We need the floor under a side drawer of an oak cabinet; with two in each, that is 600 a year. Measure in mm from the bay's centre line, the cabinet's front and the floor.

The oak walls stand 312 to each side, and each takes three 8 mm dowels at depths 81, 209 and 337. A front rail ends at depth 61 and takes two, 200 either side of centre. All sit at height 874.5 and go 23 into the deck. The back panel starts at depth 388; its 3 mm screws enter at the same height, at centre and 230 either side.

The runners are screwed to the walls and stand on the deck's top, at 884. A wall anchor lies there too, on two 3.5 mm screws on the centre line at depths 335 and 357, and pulls with 50 N. Underneath, over a lit display, a lamp hangs from two clips at depth 245, 200 either side. The walls swell 0.75% in depth.

The walls carry the drawer, so the deck mainly ties the bay together and holds the anchor. I make it of edge-glued oak with the grain from wall to wall. It then swells in depth with the walls, and their dowels are not forced apart.

It measures 624 x 327, filling the space between the walls and from the front rail to the back. At 19 thick, the dowels lie in the middle of the edge with 5.5 mm of wood above and below. Their holes are 24 deep, which leaves 1 for glue.

Pilot holes for the anchor and the lamp clips are 15 deep. The remaining 4 mm keeps the anchor's screws from showing above the display.

A plain rectangle needs only a saw and a boring jig.

The part in OpenSCAD (millimetres):

```openscad
// Outer deck. Heights count from its underside, which lies 865 above the floor.

$fn = 96;

WIDTH = 1900;
FRAME_W = 65;
FRAME_T = 42;
T = 19;
SIDE_INSET = 3;
GAP = 3;
BAY = (WIDTH - 2 * FRAME_W - GAP) / 3;
SIDE_X = WIDTH / 2 - SIDE_INSET - T;       // inner face of a side
OUTER_W = SIDE_X - (BAY + T) / 2;          // clear width of an outer bay
BACK_Y = 388;
DOWEL_D = 8;
IN_EDGE = 23;
GLUE_ROOM = 1;
DOWEL_Y = [81, 209, 337];
DECK_DOWEL_X = [-200, 200];
PILOT = 2.5;
PILOT_DEEP = 15;
BACK_SCREW_X = [-230, 0, 230];
SMALL_PILOT = 2.1;
LED_Y = 245;
LED_SCREW_X = [-200, 200];
BRACKET_SCREW_Y = [335, 357];

FRONT_Y = FRAME_T + T;
DOWEL_DEEP = IN_EDGE + GLUE_ROOM;

eps = 0.01;

// Blind hole that opens at z = 0 and runs up to z = deep
module bore(d, deep) {
    translate([0, 0, -eps])
        cylinder(d = d, h = deep + eps);
}

difference() {
    // The panel under a drawer
    translate([-OUTER_W / 2, FRONT_Y, 0])
        cube([OUTER_W, BACK_Y - FRONT_Y, T]);

    // Dowels in the two ends
    for (s = [-1, 1], y = DOWEL_Y)
        translate([s * OUTER_W / 2, y, T / 2])
            rotate([0, -s * 90, 0])
                bore(DOWEL_D, DOWEL_DEEP);

    // Dowels in the front edge
    for (x = DECK_DOWEL_X)
        translate([x, FRONT_Y, T / 2])
            rotate([-90, 0, 0])
                bore(DOWEL_D, DOWEL_DEEP);

    // Back screws
    for (x = BACK_SCREW_X)
        translate([x, BACK_Y, T / 2])
            rotate([90, 0, 0])
                bore(SMALL_PILOT, PILOT_DEEP);

    // LED screws, from below
    for (x = LED_SCREW_X)
        translate([x, LED_Y, 0])
            bore(SMALL_PILOT, PILOT_DEEP);

    // Bracket screws, from above
    for (y = BRACKET_SCREW_Y)
        translate([0, y, T])
            rotate([180, 0, 0])
                bore(PILOT, PILOT_DEEP);
}
```
